Design the hand screw of a table clamp. It pushes a pad up against the underside of the table.

Datum: the lower face of the clamp arm's boss, which has an M8 thread through its 13 mm height. For the tables we serve, the pad's face must reach every height from 32 to 47 mm above the datum. The pad is a small steel cup, 6.5 mm in bore, that is crimped round the screw's upper end after that end has come through the thread. The pad's face is 6.5 mm above the centre of the joint. The pad must tilt about 10 degrees and must not turn against the table.

Fingers tighten the screw, to a thrust of up to 1,250 N. It is handled at every use, sometimes with damp hands. Yearly number: 3,000.

The pad has to tilt and stay still while the screw turns, which asks for a ball. At 6.4 mm it is small enough to pass through the M8 thread, and it fits the cup with 0.1 mm of play. A 4.5 mm neck below it leaves room to tilt; at 1,250 N the neck sees 1250/15.9 = 79 MPa.

The shank is 42 mm long and the ball's centre is 4.5 mm beyond its end. With the head against the boss, the pad's face is 42 + 4.5 + 6.5 = 53 mm up, more than the thinnest table needs.

The flat wing head is about 33 mm across, for finger and thumb. Wing and shank are one drop forging in mild steel, with the wing lying on the parting plane and 5 degrees of draft. The shank is then turned and threaded, and the ball turned last. Nickel plating protects it from damp hands.

CAD program (FreeCAD, mm):

```python
"""Clamp screw, drawn upside down: Z = 0 is the shank's upper end, next to the ball, and Z runs down toward the wing."""

import math

import FreeCAD as App
import Part
from FreeCAD import Vector

FORGE_DRAFT = 5
M8 = 8
PITCH = 1.25
RELIEF = (6.2, 2.5)  # diameter and width behind a thread
WING_THICK = 3.5
CLAMP_SHANK = 42
BALL_D, BALL_NECK, BALL_AT = 6.4, 4.5, 4.5  # the screw's tip, which passes through the nut
CLAMP_WING = [(0, 43, 30), (16, 42.5, 8), (17, 60.5, 6.5), (0, 54, 16)]
CLAMP_STEM = [(0, CLAMP_SHANK), (5, CLAMP_SHANK), (5, CLAMP_SHANK + 2, 3), (1.5, 50), (0, 50)]


def both_sides(half):
    return [*half, *[(-c[0], *c[1:]) for c in half[::-1] if c[0]]]


def outline(corners, y=0, inset=0):
    """A closed profile in XZ, its corners rounded where they give a radius."""
    points = [Vector(c[0], y, c[1]) for c in corners]
    bends = []
    for i, corner in enumerate(corners):
        point = points[i]
        radius = corner[2] if len(corner) > 2 else 0
        back = (points[i - 1] - point).normalize()
        ahead = (points[(i + 1) % len(points)] - point).normalize()
        half_angle = back.getAngle(ahead) / 2
        bisector = (back + ahead).normalize()
        if inset:
            # Corners run from X toward Z; an inset tightens the outer bends and widens the inner ones.
            shift = inset if back.cross(ahead).y > 0 else -inset
            point = point + bisector * (shift / math.sin(half_angle))
            radius -= shift
        reach = radius / math.tan(half_angle)
        start = point + back * reach
        middle = point + bisector * (radius / math.sin(half_angle) - radius)
        end = point + ahead * reach
        bends.append((radius, start, middle, end))

    edges = []
    for i, (radius, start, middle, end) in enumerate(bends):
        if radius:
            edges.append(Part.Arc(start, middle, end).toShape())
        edges.append(Part.makeLine(end, bends[(i + 1) % len(bends)][1]))
    return Part.Wire(edges)


def turned(corners):
    return Part.Face(outline(corners)).revolve(Vector(0, 0, 0), Vector(0, 0, 1), 360)


def threaded(d, length):
    """A screw's shank from Z = 0 up to its length, with its relief and a lead-in."""
    (neck, width), point = RELIEF, 0.7 * PITCH
    return turned([
        (0, length),
        (neck / 2, length),
        (neck / 2, length - width),
        (d / 2, length - width),
        (d / 2, point),
        (d / 2 - point, 0),
        (0, 0),
    ])


# A wing screw's forging, parted in XZ; Z runs toward the wing.
depth = WING_THICK / 2
corners = both_sides(CLAMP_WING)
half_wing = Part.makeLoft(
    [outline(corners), outline(corners, -depth, depth * math.tan(math.radians(FORGE_DRAFT)))],
    True,  # solid
    True,  # ruled
)
flat = min(half_wing.Faces, key=lambda face: face.CenterOfMass.y)
half_wing = half_wing.makeFillet(1.5, flat.Edges)
wing = half_wing.fuse(half_wing.mirror(Vector(0, 0, 0), Vector(0, 1, 0)))

neck = Part.makeCylinder(BALL_NECK / 2, BALL_AT, Vector(0, 0, -BALL_AT))
ball = Part.makeSphere(BALL_D / 2, Vector(0, 0, -BALL_AT))

result = (
    turned(CLAMP_STEM)
    .fuse(wing)
    .fuse(threaded(M8, CLAMP_SHANK))
    .fuse(neck)
    .fuse(ball)
    .removeSplitter()
)
Part.show(result)
```
